This cover closes the top of a tool changer's air cylinder and joins it to the robot's adapter. Heights are from its seat on the cylinder body, angles from +x.

- Body: 38 mm bore; face seal in the body, 46 mm outside; M3 threads at R26, 60/120/240/300°; two 3 mm dowels standing 3 mm proud at R26, 77° and 200°.
- Release air arrives through a 1.5 mm hole at R20.6 and must reach the piston.
- The piston's 12 mm crown stops against the cover, 0.5 mm above the seat, with up to 865 N.
- Adapter on top: spigot 25.9 mm across and 1.5 mm high; four M4 screws at R25.5, 45/135/225/315°, reaching 6.5 mm in; one 3 mm dowel at R25, 100°, to be held in the cover.
- Fittings beside the body need the cover kept inside y −28 and x 25.
- 0.7 MPa inside; 30 N m of torque passes through.
- Carried by a robot, so light. 300 a year.

The M4 screws set the thickness: 6.5 mm of thread in a 7.5 mm plate. Aluminium 6061-T6, turned from bar, drilled and milled, keeps it light; hard anodising protects the face that the piston strikes. Threads and dowel holes are plugged for it, since the coat would take about 0.025 mm from a bore and with it the dowels' slip.

A relief 42 mm across and 0.5 mm deep lets the release air pass from its hole to the whole piston, and its floor is the piston's stop. The recess for the adapter's spigot is 2 mm deep, so the spigot never bottoms. That leaves 5 mm of metal in the middle.

Pressure inside the seal lifts the cover with 0.7 × 1,662 = 1,160 N, or 290 N for each M3 screw. Their heads sink into 6.4 mm counterbores, so the adapter lies flat on top. The two body dowels slip into reamed holes and take the torque. The adapter's dowel is pressed into a blind hole. Two flats keep clear of the fittings.

The part in CadQuery (millimetres):

```python
"""Head cap."""

from math import cos, radians, sin
import cadquery as cq

CLEARANCE = {2.5: 2.9, 3: 3.4, 4: 4.5}
EDGE, LEAD_IN = 0.3, 0.5
COUNTERBORE_D, COUNTERBORE_H = 6.4, 3.3  # for M3 cap screws
DOWEL_D = 3
DOWEL_SUNK = 5
PRESS, SLIP = 0.02, 0.03  # reamers under and over a pin's size
REAM_STOCK, REAM_ROOM = 0.2, 1  # how much smaller and deeper a hole is drilled before it is reamed
HEAD_D = 60
PORT_FLAT, BRACKET_FLAT = 28, 25
CAP_H = 7.5
CAP_RELIEF_D, CAP_RELIEF_H = 42, 0.5  # lets the release air over the piston
CAP_SCREW_R, CAP_SCREW_ANGLES = 26, (60, 120, 240, 300)
CAP_DOWEL_R, CAP_DOWEL_ANGLES = 26, (77, 200)
PILOT_D, PILOT_H = 26, 1.5
MOUNT_R, MOUNT_ANGLES = 25.5, (45, 135, 225, 315)
MOUNT_DOWEL_R, MOUNT_DOWEL_ANGLE = 25, 100


def polar(radius, angle, z=0):
    return (radius * cos(radians(angle)), radius * sin(radians(angle)), z)


def around(radius, angles):
    return [polar(radius, angle) for angle in angles]


def turned(points):
    """A turned piece from its closed half section."""
    return cq.Workplane("XZ").polyline(points).close().revolve(360, (0, 0, 0), (0, 1, 0))


def reamed(diameter, depth, mouth=EDGE, lead=EDGE):
    """The room of a reamed hole below z = 0, with its lead-in."""
    return turned([(0, 0), (diameter / 2 + mouth, 0), (diameter / 2, -lead), (diameter / 2, -depth), (0, -depth)])


def dowel_seat():
    """The room of a blind hole below z = 0 that a dowel is pressed into."""
    drilled = cq.Workplane("XY").circle((DOWEL_D - REAM_STOCK) / 2).extrude(-(DOWEL_SUNK + REAM_ROOM))
    return reamed(DOWEL_D - PRESS, DOWEL_SUNK).union(drilled)


cap = turned([
    (0, CAP_RELIEF_H), (CAP_RELIEF_D / 2, CAP_RELIEF_H), (CAP_RELIEF_D / 2, 0),
    (HEAD_D / 2 - EDGE / 2, 0), (HEAD_D / 2, EDGE / 2), (HEAD_D / 2, CAP_H - LEAD_IN), (HEAD_D / 2 - LEAD_IN, CAP_H),
    (PILOT_D / 2 + LEAD_IN, CAP_H), (PILOT_D / 2, CAP_H - LEAD_IN), (PILOT_D / 2, CAP_H - PILOT_H - LEAD_IN), (0, CAP_H - PILOT_H - LEAD_IN),
])
for x, y in ((0, -PORT_FLAT - HEAD_D / 2), (BRACKET_FLAT + HEAD_D / 2, 0)):
    cap = cap.cut(cq.Workplane("XY").center(x, y).rect(HEAD_D, HEAD_D).extrude(CAP_H))

top = cq.Workplane("XY", origin=(0, 0, CAP_H))
cap = cap.copyWorkplane(top).pushPoints(around(MOUNT_R, MOUNT_ANGLES)).hole(4)
cap = (
    cap.copyWorkplane(top)
    .pushPoints(around(CAP_SCREW_R, CAP_SCREW_ANGLES))
    .cboreHole(CLEARANCE[3], COUNTERBORE_D, COUNTERBORE_H)
)

dowel_hole = reamed(DOWEL_D + SLIP, CAP_H).rotate((0, 0, 0), (1, 0, 0), 180)
for point in around(CAP_DOWEL_R, CAP_DOWEL_ANGLES):
    cap = cap.cut(dowel_hole.translate(point))
cap = cap.cut(dowel_seat().translate(polar(MOUNT_DOWEL_R, MOUNT_DOWEL_ANGLE, CAP_H)))

result = cap
```
